Eleven cables and air lines, 2.4 to 4 mm thick, run through the roll axis of a robot forearm. The forearm turns ±190° about them. Around them spins a motor shaft at up to 4583 rpm. This part stays with the elbow and shields the lines. The datum is the reducer's output face, bolted to the elbow; positive is toward the forearm.
- Elbow wall: from −8 to 0, bore 36 mm, with a 39 mm counterbore 3 mm deep that the reducer's face closes
- Spinning shaft: 21 mm bore from −1 to +54.5, then 22 mm between its screw heads up to +57.5, then at least 35 mm up to +103
- Harness anchor, which turns with the forearm: a flat leg 10.5 mm from the axis, from +105 to +125; on it a sleeve grips the lines from +112, centred 1.5 mm off the axis
- The lines must be covered past the end of the shaft
- No screws can be reached once the reducer is on
- 400 a year

The narrow place is the 21 mm shaft bore. A 20 mm tube leaves 0.5 mm all round, and a 1.5 mm wall leaves a 17 mm bore, which the eleven lines fill by half.

Acetal suits this: cables slide on it as they twist, and if the tube ever touches the shaft it does not score the steel. It is turned from rod, which suits 400 a year and keeps the long thin tube straight.

The tube ends at +110, 7 mm past the spinning shaft. At the elbow a 35.88 mm spigot centres it in the wall. Next to that is a 38.6 mm flange, 1.5 mm thick, in the 3 mm counterbore. The other 1.5 mm takes an O-ring of 1.8 mm cord, which the reducer's face squeezes, so the tube is held without a screw. A 2 mm chamfer opens the elbow end for the cables.

The bore's edge at the forearm end is rounded to 0.8 mm. The anchor holds the 14.4 mm bundle 1.5 mm off the axis, so it reaches 8.7 mm out, past the bore's 8.5 mm, and rubs on this edge as the forearm turns; a sharp edge would chafe the lines. The round opens the mouth to 9.3 mm from the axis, and 0.3 mm of flat is left beside the outer chamfer.

The part in CadQuery (millimetres):

```python
"""Roll tube, drawn about z, which points toward the forearm. The brief's datum, the reducer's output face, lies at z = 58."""

import cadquery as cq

LEAD = 0.5
WIDE_SLIP = 0.12
HOLLOW_20_FACE = 19
ELBOW_WALL = 50
ELBOW_WAY = 36
ROLL_X = 77
ROLL_TUBE = (20, 17)
ROLL_TUBE_END = 168
ROLL_TUBE_ROUND = 0.8  # on the bore's edge at the forearm end, where the twisting lines bear

ROLL_FACE = ROLL_X - HOLLOW_20_FACE


def make_roll_tube():
    """An O-ring under the reducer's output holds its flange down."""
    (od, way), seat, step = ROLL_TUBE, ELBOW_WAY - WIDE_SLIP, ROLL_FACE - 3
    flange = ELBOW_WAY + 2.6
    profile = [
        (way / 2, ELBOW_WALL + 2),
        (way / 2 + 2, ELBOW_WALL),
        (seat / 2 - LEAD, ELBOW_WALL),
        (seat / 2, ELBOW_WALL + LEAD),
        (seat / 2, step),
        (flange / 2, step),
        (flange / 2, step + 1.5),
        (od / 2, step + 1.5),
        (od / 2, ROLL_TUBE_END - 0.4),
        (od / 2 - 0.4, ROLL_TUBE_END),
        (way / 2, ROLL_TUBE_END),
    ]
    return (
        cq.Workplane("XZ")
        .polyline(profile)
        .close()
        .revolve(360, (0, 0), (0, 1))
        .faces(">Z")
        .edges(cq.selectors.RadiusNthSelector(0))
        .fillet(ROLL_TUBE_ROUND)
    )


result = make_roll_tube()
```
